- Turns a toy motor's drive through 90° and slows it 3.75 to 1, then drives the next wheel.
- Datum: the motor's axis, which crosses a steel shaft of 2.3 mm at right angles. The part runs loose on that shaft.
- Motor pinion: 8 teeth, module 0.5, 2.6 mm tip radius, its teeth 6.9 to 9.9 mm from the shaft's axis.
- Next wheel: 39 teeth, module 0.5, profile shift −0.4, 4.4 to 5.9 mm to the left of the datum. Centres 12.0 mm nominal, set 0.1 mm closer.
- Along the shaft: a thrust boss 4.0 mm to the right, another gear 6.4 mm to the left.
- A sleeve of 3 mm radius surrounds the parallel shaft, 11.9 mm away.
- 1,270 rpm; 0.6 mN m running, 0.8 at stall. Closed case, oiled once.
- 60,000 a year.

A small torque at 1,270 rpm on a plain steel shaft calls for low friction, so the gear is moulded in acetal.

The ratio gives 8 × 3.75 = 30 crown teeth on a 7.5 mm pitch radius. They stand 1.1 mm up from the rim, with straight flanks at about 19°. The rim's face lies 2.7 mm from the motor's axis, 0.1 mm clear of the pinion's tips. At 8.5 mm radius the rim also passes the neighbouring sleeve.

The 12 mm centres and the 39-tooth wheel leave 9 teeth for the pinion. Its shift of +0.4 matches the wheel's and thickens the tooth roots. The pinion is 4 mm long and covers the wheel's full width. Below it a plain hub stops short of the wheel.

The 2.38 mm bore is 10.1 mm long, which keeps the crown square to the shaft. End float is 0.1 mm against the boss, and 0.2 mm stays free to the next gear. All teeth lie in one mould half, so they stay true to each other.

The model, in CadQuery:

```python
"""Crown gear. The shaft's axis is z, which points left; z = 0 is the rim's toothed face, 2.7 mm to the right of the motor's axis."""

import math
import cadquery as cq

LEAD_IN = 0.25
MODULE = 0.5
Z_MOTOR = 8
Z_CROWN = 30
Z_PINION = 9
SHIFT = 0.4
CROWN_T, CROWN_TOOTH, CROWN_BORE = 1.2, 1.1, 2.38
W_CROWN = -(MODULE * Z_MOTOR / 2 + 0.7)  # its teeth keep a contact ratio of 1.2 when it is pushed back on its boss
W_GREEN = (4.4, 6.4)  # from the motor's axis left to the next wheel, and to the other gear on this part's own shaft


def polar(length, angle):
    return length * math.cos(math.radians(angle)), length * math.sin(math.radians(angle))


def turned(profile):
    """A solid of revolution about z from (radius, height) points."""
    points = [(0, profile[0][1]), *profile, (0, profile[-1][1])]
    return cq.Workplane("XZ").polyline(points).close().revolve(360, (0, 0), (0, 1))


def hole(z0, z1, d):
    """The cutter for a through hole with a lead-in at both mouths."""
    r = d / 2
    return turned([(r + LEAD_IN, z0 - 0.01), (r, z0 + LEAD_IN), (r, z1 - LEAD_IN), (r + LEAD_IN, z1 + 0.01)])


def gear_outline(module, teeth, shift=0.0, z=0):
    """Involute teeth of 20 degrees with backlash for moulding, one of them on the x axis."""
    pitch, pressure = module * teeth / 2, math.radians(20)
    base, tip, root = pitch * math.cos(pressure), pitch + module * (shift + 0.9), pitch + module * (shift - 1.25)
    start = max(base, root + 0.1 * module)

    def half(r):
        angle = math.acos(min(base / r, 1))
        thickness = math.pi / 2 + 2 * shift * math.tan(pressure) - 0.12
        return math.degrees(thickness / teeth + math.tan(pressure) - pressure - math.tan(angle) + angle)

    flank = [(r, half(r)) for r in (start, (start + tip) / 2, tip)]
    foot = flank[0][1]
    outline = cq.Workplane("XY", origin=(0, 0, z)).moveTo(*polar(root, -foot))
    for k in range(teeth):
        a = 360 * k / teeth
        up, down = [polar(r, a - h) for r, h in flank], [polar(r, a + h) for r, h in flank[::-1]]
        if k:
            outline = outline.lineTo(*polar(root, a - foot))
        outline = (
            outline.lineTo(*up[0])
            .threePointArc(up[1], up[2])
            .lineTo(*down[0])
            .threePointArc(down[1], down[2])
            .lineTo(*polar(root, a + foot))
        )
    return outline.close()


pitch, top = MODULE * Z_CROWN / 2, W_GREEN[1] - 0.2 - W_CROWN
tooth = (
    cq.Workplane("YZ", origin=(-0.4, 0, 0))
    .polyline([(-0.5, 0), (0.5, 0), (0.12, CROWN_TOOTH), (-0.12, CROWN_TOOTH)])
    .close()
    .extrude(1.2)
    .val()
)
crown = cq.Workplane("XY").polarArray(pitch, 0, 360, Z_CROWN).eachpoint(lambda loc: tooth.moved(loc))

result = (
    turned([(pitch + 0.95, -CROWN_T), (pitch + 1, 0)])
    .union(crown)
    .union(turned([(3.05, 0), (2.97, top - 4)]))
    .union(gear_outline(MODULE, Z_PINION, SHIFT, top - 4).extrude(4))
    .cut(hole(-CROWN_T, top, CROWN_BORE))
)
```
